This hand lever locks an opened drone arm by pulling a toggle past centre. One design must serve all four arms.

Datum: the pivot axis, in the lever's middle plane, with x toward the link's pin and y away from the arm. The pivot is an 8 mm pin between cheeks 66 mm apart, with a 0.5 mm spring washer. The link has an eye 8 mm wide for a 6 mm pin at x = 113. Shut, it lies back along the lever to a pin at x = 13.9, y = 1.9. It pushes with 1 kN. It also swings out by up to 140 degrees and must stop just beyond.

The lever comes to rest on the arm, a 50 mm tube whose axis passes 55 mm from the pivot and closes on the lever at 10 degrees. A sensor on the lower side, which differs from arm to arm, looks for a 5 by 3 mm magnet at x = -12, 28.5 mm from the middle plane. Fingers, often gloved, open it with about 25 N. 4,000 a year, for outdoor use.

The link has to disappear inside the lever, so the lever is a channel that opens toward the arm. At 4,000 a year, die-cast A380 gives that shape with its feet and bosses in one shot; the pin holes are then reamed.

The pivot boss is 65.3 mm long, which leaves 0.7 mm for the washer. From there the channel narrows to about 18 mm at the tip, which curls outward at x = 146 for the fingers. Around the link's pin a slot about 8.6 mm wide takes the 8 mm eye.

Shut, the 1 kN pulls the lever nearly along its length. The narrow part has about 145 mm2 of wall and roof, so the direct stress is near 7 MPa; the section's offset from the line of pull raises it to about 16 MPa at the open edge. Two feet at x = 115 to 122 rest on the tube with their last 4 mm, from x = 118 on, one on each side of its crown. The end wall stops the swung-out link.

A magnet seat on both sides lets one casting fit every arm.

The model, in build123d:

```python
"""Lock handle."""

import math
from functools import cache
from build123d import *

LOCK_REACH = 113
LOCK_TAIL = 12
LOCK_H = 65.3
LOCK_TAIL_H = 57
DOWEL_SEAT = 5.97
LEVER = [(0, -7), (112, -7), (115, -10.6), (122.4, -9.3), (123, 6), (131, 11, 6), (146, 14), (146, 17), (130, 14, 8), (121, 9.6, 6), (7, 12, 6), (0, 7)]
LEVER_PLAN = [(-20, LOCK_TAIL_H / 2), (32, LOCK_TAIL_H / 2, 20), (70, 10, 20), (146, 9, 3)]  # along the handle, half width
LEVER_ROOM = [(-22, 23.7), (8, 23.7), (13, 25.5), (31, 25.5, 17), (69, 7, 23), (102, 6.6), (106, 4.5), (124.5, 4.5)]
CUT, KEEP = Mode.SUBTRACT, Mode.INTERSECT
HERE, FLIP = Location(), Rot(180, 0, 0)
ALONG_X = Plane.YZ.location  # sketch in y, z; height along x
ALONG_Y = Plane.XZ.location  # sketch in x, z; height along -y


def tan(degrees):
    return math.tan(math.radians(degrees))


def outline(points):
    """A polygon; a third number rounds that corner."""
    with BuildSketch() as sketch:
        Polygon(*[tuple(p[:2]) for p in points], align=None)
        for x, y, r in (p for p in points if len(p) > 2 and p[2]):
            fillet(sketch.vertices().sort_by_distance((x, y, 0))[0], r)
    return sketch.sketch


def discs(d, points=((0, 0),)):
    with BuildSketch() as sketch:
        with Locations(*points):
            Circle(d / 2)
    return sketch.sketch


def slot(a, b, w):
    with BuildSketch() as sketch:
        SlotCenterPoint(((a[0] + b[0]) / 2, (a[1] + b[1]) / 2), b, w)
    return sketch.sketch


def pad(sketches, z0, z1, draft=0, mode=Mode.ADD, at=HERE):
    """Extrudes from z0 to z1; the walls lean in by draft on the way."""
    solids, up = [], Vector(0, 0, z1 - z0)
    for sketch in sketches if isinstance(sketches, list) else [sketches]:
        for face in sketch.faces():
            solid = Solid.extrude(Pos(0, 0, z0) * face, up)
            if draft:
                solid = solid.draft([f for f in solid.faces() if abs(f.normal_at().Z) < 0.5], Plane((0, 0, z0), z_dir=up), draft)
            solids.append(at * solid)
    add(solids, mode=mode)


def holes(d, points, z0, z1, at=HERE):
    pad(discs(d, points), z0, z1, mode=CUT, at=at)


def drilled(bores):
    """Each bore is (frame, diameter, depth) and runs down its frame's z."""
    add([frame * Solid.make_cylinder(d / 2, depth + 0.5, Plane.XY.offset(-depth)) for frame, d, depth in bores], mode=CUT)


def along_lever(points):
    return outline([*points, *((x, -z, *r) for x, z, *r in reversed(points))])


def lever_room():
    with BuildPart() as room:
        pad(along_lever(LEVER_ROOM), 12, -10, 1, at=ALONG_Y)
        pad(outline([(-30, 9.7), (120, 6.7), (120.2, -2.3), (126, -7.4), (126, 20), (-30, 20)]), -40, 40, mode=CUT)  # the end wall stops the swung-out link
    return room.part


def lever_boss(sketch, height):
    """Its ends have draft each way from the parting."""
    with BuildPart() as boss:
        pad(along_lever([(-10, height / 2 - 10 * tan(1)), (0, height / 2), (10, height / 2 - 10 * tan(1))]), -30, 30, at=ALONG_X)
        pad(sketch, -40, 40, mode=KEEP)
    return boss.part


@cache
def handle_casting():
    """A channel that shuts over its link; x runs from its pivot to the link's pin. The arm's load presses its feet onto the tube."""
    with BuildPart() as handle:
        pad(along_lever(LEVER_PLAN), 0, 10, 1, at=ALONG_Y)
        pad(along_lever(LEVER_PLAN), 0, -18, 1, at=ALONG_Y)
        pad(outline(LEVER), -40, 40, mode=KEEP)
        add([lever_boss(discs(15), LOCK_H), lever_boss(slot((0, 0), (-LOCK_TAIL, 0), 9), LOCK_TAIL_H)])
        add(lever_room(), mode=CUT)
    return handle.part


def magnet_bores():
    return [(Pos(-LOCK_TAIL, 0) * turn * Pos(0, 0, LOCK_TAIL_H / 2), 5.1, 3) for turn in (HERE, FLIP)]


with BuildPart() as handle:
    add(handle_casting())
    holes(8.05, [(0, 0)], -40, 40)
    holes(DOWEL_SEAT, [(LOCK_REACH, 0)], -20, 20)
    drilled(magnet_bores())

result = handle.part
```
